- A ten-inch (254 mm) propeller for a quadcopter, turning anticlockwise seen from above.
- It must give 26.5 N at 13,000 rpm for no more than 0.49 N m.
- Datum: the motor's seat, z up. The seat is 12 mm across, with small radial serrations that drive the hub.
- The shaft is 5 mm across and ends at z 16.5, threaded M5 from z 6.5. A flange nut, 7 mm high, must fit fully on it.
- The motor's crown slopes from 1 mm below the seat at radius 6 to 3 mm below at radius 17.5.
- It meets grass and grit outdoors, and owners replace it often.
- 4,000 a year, before spares.

Twisted blades at this volume call for moulding. PA6-GF30 is stiff and tough, and soft enough for the nut to bed the hub into the serrations.

I choose three blades with 127 mm pitch. The chord grows to 24.5 mm at radius 50 and falls to 6 mm at the tip, where thickness is down to 1 mm to save mass. A blade weighs about 5.5 g, centred at radius 54, so at full speed it pulls with 0.0055 × 0.054 × 1,361² = 550 N. The root thickens toward the hub and keeps about 43 mm², or 13 MPa. It also lies low, so that this pull offsets part of the lift's bending. Together I estimate a 35 MPa peak, still to be tested.

The hub is 9 mm high, which leaves the nut its full thread. Six blind pockets thin its 4.2 mm wall, and its side has 0.6° of draft, narrowing both upward and downward from the mould's parting line. A side that only narrowed downward would free the lower half alone. Above the rear of each blade the upper half forms up to 7 mm of the hub's side, and there that slope would be an undercut of about 7 × tan 0.6° = 0.07 mm. The parting line meets the hub at about z 1.5 at a blade's rear edge and z 5.8 at its leading edge, so a change of slope at one height would still leave undercuts. The side therefore narrows upward from z 1.5, except under and just ahead of each leading edge, where the lower half forms it and it narrows downward. The two slopes meet in a slanting ledge, at most 2 × 4.3 × tan 0.6° = 0.09 mm wide.

The model, in CadQuery:

```python
"""Propeller CCW."""

import math
import cadquery as cq

SIDES = (1, -1)
SHAFT_D = 5
PROP_PITCH, BLADES, HUB_D, HUB_H, HUB_DRAFT = 127, 3, 13.6, 9, 0.6
BLADE_ROWS = [(4.4, 10.6, 7.2, 4.7, 5.8), (6.8, 10.6, 5.9, 4.6, 5.8), (9.5, 11.7, 5, 4.9, 6.3), (14, 14.6, 4.3, 5.8, 7.4),  # the root flares into the hub, and lies low so that the blade's pull offsets its lift
              (24, 20, 3.2, 8, 8.2), (36, 23.5, 2.5, 9.8, 8.2), (50, 24.5, 2.3, 10.6, 7.9), (64, 23.5, 2.1, 10.6, 7.2),
              (78, 21.5, 1.9, 9.8, 6.5), (92, 18.5, 1.7, 8.4, 5.8), (104, 15.5, 1.5, 6.8, 5.2), (114, 12.5, 1.3, 5.2, 4.7), (121, 10, 1.1, 3.8, 4.3), (127, 6, 1, 1.8, 3.9)]
HUB_ANGLE, HUB_TWIST, ROOT_ANGLE, ROOT_WASHOUT, CAMBER, EDGE_LAND = 20, 0.9, 36, 0.25, 0.035, 0.7
HUB_POCKETS, HUB_POCKET_D, HUB_POCKET_H = 6, 2, 6
PARTING_Z = 1.5  # the hub's side narrows upward from here, and downward below
LOWER_WEDGE = [(1, 1), (6.3, 1), (4.45, 6.5)]  # y, z: under and just ahead of a leading edge the mould's lower half forms the side, which narrows downward there


def blade_point(row, share, face, sense):
    """A point at that share of the chord, on the upper (1) or lower (-1) face or the mean line (0)."""
    radius, chord, thickness, ahead, height = row
    angle = min(math.atan(PROP_PITCH / (2 * math.pi * radius)), math.radians(ROOT_ANGLE - ROOT_WASHOUT * radius), math.radians(HUB_ANGLE + HUB_TWIST * radius))
    fullness = 2.6 * math.sqrt(abs(share)) * (1 - share)
    depth = EDGE_LAND + (thickness / math.cos(angle) - EDGE_LAND) * fullness
    mean = height - share * chord * math.sin(angle) + 4 * CAMBER * chord * share * (1 - share)
    return cq.Vector(radius, sense * (ahead - share * chord * math.cos(angle)), mean + face * depth / 2)


def airfoil(row, sense):
    shares = [0, 0.08, 0.2, 0.4, 0.6, 0.8, 1]
    upper, lower = ([blade_point(row, share, face, sense) for share in shares] for face in SIDES)
    return cq.Wire.assembleEdges([
        cq.Edge.makeSpline(upper, parameters=shares),
        cq.Edge.makeLine(upper[-1], lower[-1]),
        cq.Edge.makeSpline(lower, parameters=shares),
        cq.Edge.makeLine(lower[0], upper[0]),
    ])


def cone(bottom_r, top_r):
    """A cone as high as the hub, with its seam between two blades."""
    return cq.Workplane(obj=cq.Solid.makeCone(bottom_r, top_r, HUB_H)).rotate((0, 0, 0), (0, 0, 1), 180 / BLADES)


def at_blades(shape):
    return cq.Workplane("XY").polarArray(0, 0, 360, BLADES).eachpoint(lambda loc: shape.moved(loc))


sense = 1

blade = cq.Solid.makeLoft([airfoil(row, sense) for row in BLADE_ROWS])
slope = math.tan(math.radians(HUB_DRAFT))
foot_r = HUB_D / 2 - HUB_H * slope
wedge = cq.Workplane("YZ").polyline([(sense * y, z) for y, z in LOWER_WEDGE]).close().extrude(HUB_D)
# trims the hub where the mould's upper half forms its side
upper_draft = cone(foot_r + 2 * PARTING_Z * slope, foot_r + (2 * PARTING_Z - HUB_H) * slope).union(at_blades(wedge.val()))

pocket = cq.Solid.makeCone(HUB_POCKET_D / 2, HUB_POCKET_D / 2 - 0.15, HUB_POCKET_H)
pockets = (
    cq.Workplane("XY")
    .polarArray((HUB_D + SHAFT_D) / 4, 180 / HUB_POCKETS, 360, HUB_POCKETS)
    .eachpoint(lambda loc: pocket.moved(loc))
)

prop = (
    cone(foot_r, HUB_D / 2)
    .intersect(upper_draft)
    .union(at_blades(blade))
    .cut(cq.Workplane("XY").circle(SHAFT_D / 2).extrude(2 * HUB_H, both=True))
    .cut(pockets)
)

result = prop
```
